- Holds an in-line cable plug on the side of a servo in a robot's hip, where the leg's wiring is parted when the leg comes off.
- Datum: the servo's flat side, under the middle of the plug.
- Plug, mated: 26.4 mm wide, 11.6 mm high, 36 mm long. Two ribs stand out 1.5 mm at each side, with 9.4 mm between them.
- The servo has M3 threads, 7 mm deep, 18 mm to either side of the plug's middle. Cap heads are 5.5 mm across.
- Load: shaking at every step, and a hand's tug of about 50 N on the leads.
- It is opened each time a leg is changed, and must not chafe or short the wires.
- 24 a year.

A bridge over the plug, screwed down on both sides, holds it without tools inside the plug. It is PA12, printed from powder: tough, insulating, and free of tooling for so few.

The opening is 26.6 mm wide, which gives 0.1 mm each side, and 11.6 mm high, the plug's own height. Powder prints scatter by some 0.2 mm, so the sizes alone do not keep the plug from rattling: each saddle is tried on a plug, filed inside if it is too narrow, and given a layer of tape under the bridge if it is loose. The saddle is 9 mm long and drops between the plug's ribs with 0.2 mm at each end. A tug on the leads therefore ends on the saddle's edge. It gets there through the crimps and the catches that hold the contacts in the plug, and from one end or both through the latch too. The saddle does not spare these, so the plug must be one whose catches and latch bear the 50 N.

The walls are 1.6 mm. They can hardly be thicker: their outside is 14.9 mm from the middle and the screw heads begin at 15.25 mm.

The feet are 3 mm thick and reach 4 mm beyond the screws, 44 mm over all. M3 × 8 screws then have 5 mm of thread in the servo, short of the hole's bottom. A nylon patch locks them, since they are often undone.

CAD program (FreeCAD, mm):

```python
"""Leg plug saddle."""

import FreeCAD as App
import Part
from FreeCAD import Vector

X, Y, Z = Vector(1, 0, 0), Vector(0, 1, 0), Vector(0, 0, 1)


def both(half):
    """An outline's right half and its mirror image."""
    return [*half, *[(-x, z) for x, z in reversed(half)]]


def edges_at(shape, x, z):
    """The edges along y at height z, x to either side of the middle."""
    return [e for e in shape.Edges
            if abs(abs(e.CenterOfMass.x) - x) < 1e-4 and abs(e.CenterOfMass.z - z) < 1e-4]


CLEARANCE = {2.5: 2.9, 3: 3.4, 4: 4.5, 5: 5.5, 6: 6.6}

BIG_ROW = 18
PLUG_WIDE, PLUG_HIGH, SCREWS_APART = 26.4, 11.6, 2 * BIG_ROW
SADDLE_WIDE, SADDLE_WALL, SADDLE_FOOT = 9, 1.6, 3

inner, end = PLUG_WIDE / 2 + 0.1, SCREWS_APART / 2 + 4
outer, top = inner + SADDLE_WALL, PLUG_HIGH + SADDLE_WALL

outline = both([(outer, top), (outer, SADDLE_FOOT), (end, SADDLE_FOOT), (end, 0), (inner, 0), (inner, PLUG_HIGH)])
points = [Vector(x, -SADDLE_WIDE / 2, z) for x, z in outline]
saddle = Part.Face(Part.makePolygon([*points, points[0]])).extrude(Y * SADDLE_WIDE)
saddle = saddle.makeFillet(SADDLE_WALL, edges_at(saddle, outer, top))
saddle = saddle.makeFillet(1, edges_at(saddle, end, SADDLE_FOOT))

for way in (-1, 1):
    seat = Vector(way * SCREWS_APART / 2, 0, SADDLE_FOOT)
    saddle = saddle.cut(Part.makeCylinder(CLEARANCE[3] / 2, SADDLE_FOOT, seat, -Z))

result = saddle
Part.show(result)
```
